This plate carries one suspension pivot in the side of a small rover's body. Two are needed a year.

Datum: the pivot axis, with x forward and z up. The plate's inner face is 110 mm from the rover's middle.
- Floor 75 mm below, top frame 75 mm above. Both have 4.5 mm screw holes at x = ±36 and 4 mm dowel places, at ±24 in the floor and ±27 in the top frame. All lie 115 mm from the middle. In each pair the rear dowel has a round hole and the front one a slot along x.
- A bearing housing enters from inside: 52 mm spigot right through, 72 mm flange, four 4.5 mm holes on a 62 mm circle at 45°.
- Two 10 mm stop posts with M5 threads stand on the outer face at radius 56, 32.8° either side of straight down.
- 1 mm skins lie in the plane 120 mm from the middle and end at x = ±42. A dark seam should show there.

The pivot's mitre gear carries 30 N m at a 26 mm mean radius and meshes straight below the pivot. Its mesh must not shift.

The gear pushes with 30 / 0.026 = 1150 N, and screws in clearance holes would let the mesh creep. Two 4 mm dowels in the lower edge prevent that: the rear one, in its round hole, stops the plate along x, and both stop it across. Two more tie the upper edge.

The plate is 10 mm thick, which fills the space out to the skins and leaves 3 mm each side of a dowel. It is 150 mm high to fill the frame. Its 90 mm width leaves 9 mm beside the housing's flange and 3 mm behind each skin's edge.

I mill it from 6061 plate. The 52 mm bore is the register from which the dowel holes are reamed, so pivot and dowels agree. The dowels are spaced differently above and below, so the plate cannot go in upside down with its stop posts on top.

Tapped M4 holes take the housing and the frame's screws, and the posts' M5 screws pass through. A groove 4 mm wide and 1.5 deep beside each skin makes the seam.

The model, in CadQuery:

```python
"""Side plate. Here x runs along the rover, y is up from the pivot axis and z runs outboard from the rover's middle; FLOOR, TOP, DECK and PIVOT_Z heights are above the ground."""

from math import acos, cos, degrees, radians, sin, sqrt
import cadquery as cq

PIVOT_Z = 320
ROCK = 20
PITCH = {2: 0.4, 2.5: 0.45, 3: 0.5, 4: 0.7, 5: 0.8, 6: 1, 12: 1.5, 16: 1.5}
CLEAR = {2: 2.4, 2.5: 2.9, 3: 3.4, 4: 4.5, 5: 5.5, 6: 6.6}


def polar(r, angle):
    return r * cos(radians(angle)), r * sin(radians(angle))


STOP_R = 56
STOP_D = 10
BUFFER_D = 15
SIDE_IN, SIDE_OUT, SIDE_W = 110, 120, 90
HOUSING_PILOT = 52
HOUSING_PCD = 62
FLOOR_LOW = 240
FLOOR_T = 5
FLOOR_TOP = FLOOR_LOW + FLOOR_T
DECK_TOP = 403
DECK_T = 2
TOP_T = 6
DECK_LOW = DECK_TOP - DECK_T
TOP_LOW = DECK_LOW - TOP_T
SKIN_END = 42
SLIT_W, SLIT_DEPTH = 4, 1.5  # the seam between each skin and the side plate
SLITS_X = [s * (SKIN_END - SLIT_W / 2) for s in (1, -1)]
POST_L = TOP_LOW - FLOOR_TOP
SIDE_MID, SIDE_SCREWS_X = (SIDE_IN + SIDE_OUT) / 2, (-36, 36)
FOOT_DOWELS_X, HEAD_DOWELS_X, DOWEL_DEPTH = (-24, 24), (-27, 27), 7  # dowels in floor and top frame set the mesh and take its reaction
DOWEL_D = 4
BUFFER_ANGLE = ROCK + degrees(2 * acos(sqrt(1 - ((STOP_D + BUFFER_D) / 4 / STOP_R) ** 2)))
SCREW, BUFFER_SCREW, TAP_DEPTH = 4, 5, 9

plate = (
    cq.Workplane("XY", origin=(0, 0, SIDE_IN))
    .center(0, (FLOOR_TOP + TOP_LOW) / 2 - PIVOT_Z)
    .rect(SIDE_W, POST_L)
    .extrude(SIDE_OUT - SIDE_IN)
    .faces(">Z")
    .workplane(origin=(0, 0, SIDE_OUT))
    .hole(HOUSING_PILOT)
    .polarArray(HOUSING_PCD / 2, 45, 360, 4)
    .hole(SCREW)
    .pushPoints([polar(STOP_R, s * BUFFER_ANGLE - 90) for s in (1, -1)])
    .hole(CLEAR[BUFFER_SCREW])
)

# tapped holes and dowel holes in the foot and the head
for end, dowels_x in (("<Y", FOOT_DOWELS_X), (">Y", HEAD_DOWELS_X)):
    plate = (
        plate.faces(end)
        .workplane(origin=(0, 0, SIDE_MID))
        .pushPoints([(x, 0) for x in SIDE_SCREWS_X])
        .hole(SCREW, TAP_DEPTH)
        .pushPoints([(x, 0) for x in SIDE_SCREWS_X])
        .hole(SCREW - PITCH[SCREW], TAP_DEPTH + 3 * PITCH[SCREW])
        .pushPoints([(x, 0) for x in dowels_x])
        .hole(DOWEL_D, DOWEL_DEPTH)
    )

result = (
    plate.faces(">Z")
    .workplane(origin=(0, 0, SIDE_OUT))
    .pushPoints([(x, 0) for x in SLITS_X])
    .rect(SLIT_W, 2 * POST_L)
    .cutBlind(-SLIT_DEPTH)
)
```
